A toy-sized tracked robot hangs each road wheel on a trailing arm.

Datum: pivot axis, and the thrust face at the root of the hull's pivot post; depths run outward.
- Post: 3.6 mm diameter, greased ABS, 6.5 long. A 5.2 mm screw head closes its end.
- Wheel axis: 14.7 from the pivot. The hub's bore runs from depth 9.7 to 18.3; it is 4.15 at its outer end and widens inward by 0.6° a side, to 4.33. The wheel's rim starts at 7.9, with a 19 mm hollow inside it.
- Torsion spring: 7.9 outside, closing to 6.1 inside. Its moving leg, of wire up to 0.8, lies at depth 3.9 and gives up to 51 N mm.
- The spring's other leg hooks on a hull pin 8.9 aft and 5 below the pivot, which ends at depth 1.9. The spring must stay wound while the arm is fitted.
- Swing: from 17° below level up 27.6°, where the axle end meets a hull step 5.45 above the pivot.
- Load: 4.2 N at depth 14.4.

Quantity: 240,000 a year.

Bearing, spring housing and axle fit in one moulding, and 240,000 a year pays for a multi-cavity tool. ABS will do: the axle's root sees 4.2 N × 4.9 mm, or 3 MPa, and the twisted arm an estimated 10, still to be tested.

The pivot is a 5.55 mm sleeve, 6.2 long, so 5.9 mm bears on the post after the lead-in, with 0.15 of play. The sleeve also carries the coil and stays inside its 6.1 mm closed bore.

The arm's inner face lies at depth 2.1 and passes over the hull's pin. Behind it a 2.4 mm deep pocket with a 0.9 rim takes the coil and its leg. A 2 mm catch, 8 mm from the pivot, holds the other leg until the arm is on its post.

The axle end has a radius of 2.75: 2.7 mm of rise above the pivot plus 2.75 meets the step at 5.45. The 4 mm axle takes the wheel's screw.

The part in CadQuery (millimetres):

```python
"""Swing arm."""

from math import acos, asin, atan2, cos, degrees, hypot, radians, sin, tan
import cadquery as cq

WALL = 1.2
RIB = 1.0
DRAFT = 0.75
LEAST_DRAFT = 0.6
LEAD_IN = 0.3
ARM_L, ARM_REST, ARM_Y, ARM_T, ARM_R, ARM_NECK_R, ARM_END_R = 14.7, 17, 26, 4.2, 5, 2.3, 2.75
PIVOT_D = 3.6
POST_D = 4
JOURNAL_PLAY = 0.15
SLEEVE_D, SLEEVE_Y, ARM_RIM, COIL_ROOM, CATCH_D, CATCH_GAP = 5.55, 24, 0.9, 2.4, 2, 0.1  # the coil stays clear of the sleeve at full bump
AXLE_Y0, AXLE_Y1 = 33.4, 42.4
FLANGE_Y = 24.1
ANCHOR_AT = (8.9, 5)
ANCHOR_D = 1.3
SPRING_OUTER_R = 3.95
GEAR_PLAY = 0.1
PILOT_D = 1.5
PILOT_DEPTH = 6.6


def band(x0, r0, x1, r1, z0, z1):
    """A band laid round two circles on the X axis, raised from z0 to z1, narrowing by the draft."""
    a = acos((r0 - r1) / (x1 - x0))
    return (
        cq.Workplane("XY", origin=(0, 0, z0))
        .moveTo(x0 + r0 * cos(a), r0 * sin(a))
        .threePointArc((x0 - r0, 0), (x0 + r0 * cos(a), -r0 * sin(a)))
        .lineTo(x1 + r1 * cos(a), -r1 * sin(a))
        .threePointArc((x1 + r1, 0), (x1 + r1 * cos(a), r1 * sin(a)))
        .close()
        .extrude(z1 - z0, taper=DRAFT)
    )


def turned(profile):
    """The solid of revolution of points (r, z)."""
    return cq.Workplane("XZ").polyline(profile).close().revolve(360, (0, 0, 0), (0, 1, 0))


def peg(d, length, draft=DRAFT):
    """A round boss or hole, d across where it starts."""
    return turned([(0, 0), (d / 2, 0), (d / 2 - length * tan(radians(draft)), length), (0, length)])


def bore(d, length, draft=LEAST_DRAFT):
    """A bore, d across at its far end, with a lead-in at its mouth."""
    mouth = d / 2 + length * tan(radians(draft))
    return turned([(0, 0), (mouth + LEAD_IN * 0.7, 0), (mouth, LEAD_IN), (d / 2, length), (0, length)])


def stub(d, length, draft=0.0):
    """A journal, d across at its end, where it has a lead-in."""
    root = d / 2 + length * tan(radians(draft))
    return turned([(0, 0), (root, 0), (d / 2, length - LEAD_IN / 2), (d / 2 - LEAD_IN / 2, length), (0, length)])


def down(tool):
    return tool.rotate((0, 0, 0), (1, 0, 0), 180)


def spring_heading():
    """Heading of the fixed leg, in degrees."""
    reach, across = hypot(*ANCHOR_AT), SPRING_OUTER_R + ANCHOR_D / 2
    return degrees(atan2(ANCHOR_AT[1], ANCHOR_AT[0]) + asin(across / reach))


def make_swing_arm():
    """About its pivot, with z outward from its inner face."""
    boss_top, axle_top = AXLE_Y0 - ARM_Y, AXLE_Y1 - ARM_Y
    arm = (
        band(0, ARM_R, ARM_L, ARM_NECK_R, 0, ARM_T)
        .union(peg(2 * ARM_END_R, boss_top).translate((ARM_L, 0, 0)))
        .union(stub(POST_D, axle_top - ARM_T, LEAST_DRAFT).translate((ARM_L, 0, ARM_T)))
    )
    # room for the spring, and coring
    arm = (
        arm.cut(band(0, ARM_R - ARM_RIM, ARM_L, ARM_NECK_R - ARM_RIM, 0, COIL_ROOM))
        .cut(band(SLEEVE_D / 2 + 2 * LEAD_IN + 2.4, 2.4, ARM_L, ARM_NECK_R - RIB - 0.1, COIL_ROOM, ARM_T - WALL))
        .cut(peg(2 * (ARM_END_R - RIB), boss_top - WALL).translate((ARM_L, 0, 0)))
    )
    # the sleeve that carries the coil, and the catch that keeps the spring wound until the arm is on its post
    sleeve_z = SLEEVE_Y - ARM_Y
    catch = (SPRING_OUTER_R + CATCH_GAP + CATCH_D / 2) / sin(radians(spring_heading() - ARM_REST))
    catch_length = ARM_Y + ARM_T - WALL - FLANGE_Y - GEAR_PLAY
    return (
        arm.union(peg(SLEEVE_D, COIL_ROOM - sleeve_z, -LEAST_DRAFT).translate((0, 0, sleeve_z)))
        .cut(bore(PIVOT_D + JOURNAL_PLAY, ARM_T - sleeve_z, 0).translate((0, 0, sleeve_z)))
        .union(down(stub(CATCH_D, catch_length, LEAST_DRAFT)).translate((catch, 0, ARM_T - WALL)))
        .cut(down(bore(PILOT_D, PILOT_DEPTH)).translate((ARM_L, 0, axle_top)))
    )


result = make_swing_arm()
```
